Please design the lid that closes a servo drive and cools its transistors. Depths run rearward from the joint with the rear plate, which is 80 mm outside. Angles run anticlockwise, seen from the plate.

- Rear plate: 65.93 mm spigot, 1.2 mm deep. Four M3 screws on a 72 mm circle, from 60°; a 3 mm dowel at 15°, held in the lid.
- Board: 64 mm across, rear face at 3.6 mm. Six transistors end at 4.6 mm, in a row 16.5 mm from the axis, at 270°. They get a soft thermal pad, 27 × 5 × 2 mm.
- Sockets to be reached from behind: two of 4.3 × 9.5 mm at radius 25.5 mm, at 148° and 182°; two up to 3.2 × 6.75 mm at radius 27 mm, at 8° and 328°.
- Power plug at 90°: 10 mm wide, underside at 2 mm, outer end 38 mm from the axis. A pull on its lead must not unplug it.
- Phase leads bend at 270°, out to 33 mm radius.

Dry indoor air; 1,000 a year.

The lid is a heat sink first, so it is 6061-T6, turned from bar and milled. It is 8 mm high with a 2 mm floor. That puts the floor 1.4 mm from the transistors and squeezes the 2 mm pad.

The 66 mm bore takes the plate's spigot and clears the board by 1 mm all round. Lower down it narrows to 63 mm, because the full bore would touch the 6 mm counterbores of the screws. The ledge leaves 1.5 mm of wall there, and 1 mm remains outside.

Windows of 7 × 12 mm and 6 × 10 mm leave room to plug in from behind.

The power plug lies in a pocket that ends 38.5 mm from the axis. The 1.5 mm rib beyond it overlaps the plug's end by 0.8 mm, so the rib takes a pull on the lead after 0.5 mm of play. A milled bay gives the phase leads their bend.

The model, in OpenSCAD:

```openscad
// Rear cover. Closes the drive and is its heat sink. Z runs forward from its rear face, so the joint with the rear plate is at z = 8.

$fn = 96;
eps = 0.01;

Z_COVER = 0;
Z_PLATE = 8;
BODY_D = 80;
EDGE = 0.3;  // broken edges and seams
LEAD = 0.5;  // lead-in chamfers
TIGHT = 0.02;  // interference of a press fit, reamed or ground
M3_CLEAR = 3.4;
DRILL_POINT = 140;
PILOT_D = 66;
TIE_PCD = 72;
TIES = 4;
COVER_SCREW_START = 60;
HEAD_CBORE_D = 6;  // more room round the head than the hole leaves the shank, and 1 of wall outside
HEAD_CBORE = 3.3;
DOWEL_D = 3;
DOWEL_HOLE = 5;
COVER_DOWEL_ANGLE = 15;  // no quarter or half turn from the plate's other dowel hole, at 180, so that the cover seats one way only
COVER_FLOOR = 2;
Z_COVER_LEDGE = 3.8;  // metal round the counterbores
CUP_BORE = 63;
POWER_WINDOW_W = 13;
POWER_WINDOW = [5.5, 11.7];  // from, to
PLUG_STOP = [38.5, 6.8, 2];  // the cover's rib behind the power plug: its face from the axis, its top, corner radius
BUS_SOCKETS = [[148, 25.5], [182, 25.5]];  // angle, radius
STOP_SOCKET = [8, 27];
DUMP_SOCKET = [328, 27];
BUS_WINDOW = [7, 12, 2];
SMALL_WINDOW = [6, 10, 2];
REAR_WINDOWS = [[BUS_WINDOW, BUS_SOCKETS], [SMALL_WINDOW, [STOP_SOCKET, DUMP_SOCKET]]];
MOTOR_SOCKET = [270, 27.3];
LEAD_BAY = [20, 35, 4.5];  // room in plate and cover for the phase leads' bend: width, reach from the axis, corner radius
Z_LEAD_BAY = [2.2, 12];  // from, to

// A blind hole that runs down from z = 0 and ends in the drill's point.
module drilled(d, depth) {
    point = d / 2 / tan(DRILL_POINT / 2);
    rotate_extrude()
        polygon([[0, eps], [0, -depth - point], [d / 2, -depth], [d / 2, eps]]);
}

// A place whose x axis points away from the centre line.
module on_circle(radius, angle, z = 0) {
    rotate([0, 0, angle]) translate([radius, 0, z]) children();
}

module rounded_rectangle(x, y, r) {
    offset(r) square([x - 2 * r, y - 2 * r], center = true);
}

// The phase leads' bay, from its floor up through the joint.
module lead_bay() {
    width = LEAD_BAY[0];
    on_circle(LEAD_BAY[1] - width / 2, MOTOR_SOCKET[0], Z_LEAD_BAY[0])
        linear_extrude(Z_PLATE)
            rounded_rectangle(width, width, LEAD_BAY[2]);
}

module rear_cover_outline() {
    polygon([
        [0, COVER_FLOOR],
        [CUP_BORE / 2, COVER_FLOOR],
        [CUP_BORE / 2, Z_COVER_LEDGE - EDGE],
        [CUP_BORE / 2 + EDGE, Z_COVER_LEDGE],
        [PILOT_D / 2, Z_COVER_LEDGE],
        [PILOT_D / 2, Z_PLATE - EDGE],
        [PILOT_D / 2 + EDGE, Z_PLATE],
        [BODY_D / 2 - EDGE, Z_PLATE],
        [BODY_D / 2, Z_PLATE - EDGE],
        [BODY_D / 2, Z_COVER + LEAD],
        [BODY_D / 2 - LEAD, Z_COVER],
        [0, Z_COVER]
    ]);
}

difference() {
    rotate_extrude($fn = 240) rear_cover_outline();

    for (k = [0 : TIES - 1])
        on_circle(TIE_PCD / 2, COVER_SCREW_START + k * 360 / TIES, -eps) {
            cylinder(d = M3_CLEAR, h = Z_PLATE + 2 * eps);
            cylinder(d = HEAD_CBORE_D, h = HEAD_CBORE + eps);
        }

    on_circle(TIE_PCD / 2, COVER_DOWEL_ANGLE, Z_PLATE)
        drilled(DOWEL_D - TIGHT, DOWEL_HOLE);

    // windows of the bus, stop and braking resistor sockets
    for (group = REAR_WINDOWS, socket = group[1])
        on_circle(socket[1], socket[0], -eps)
            linear_extrude(COVER_FLOOR + 2 * eps)
                rounded_rectangle(group[0][0], group[0][1], group[0][2]);

    lead_bay();

    // lower half of the power socket's window
    translate([-POWER_WINDOW_W / 2, TIE_PCD / 2 - POWER_WINDOW_W / 2, PLUG_STOP[1]])
        cube(POWER_WINDOW_W);

    // the plug lies in this pocket, whose end takes a pull on the lead
    translate([0, PLUG_STOP[0] - POWER_WINDOW_W / 2, POWER_WINDOW[0]])
        linear_extrude(Z_PLATE)
            rounded_rectangle(POWER_WINDOW_W, POWER_WINDOW_W, PLUG_STOP[2]);
}
```
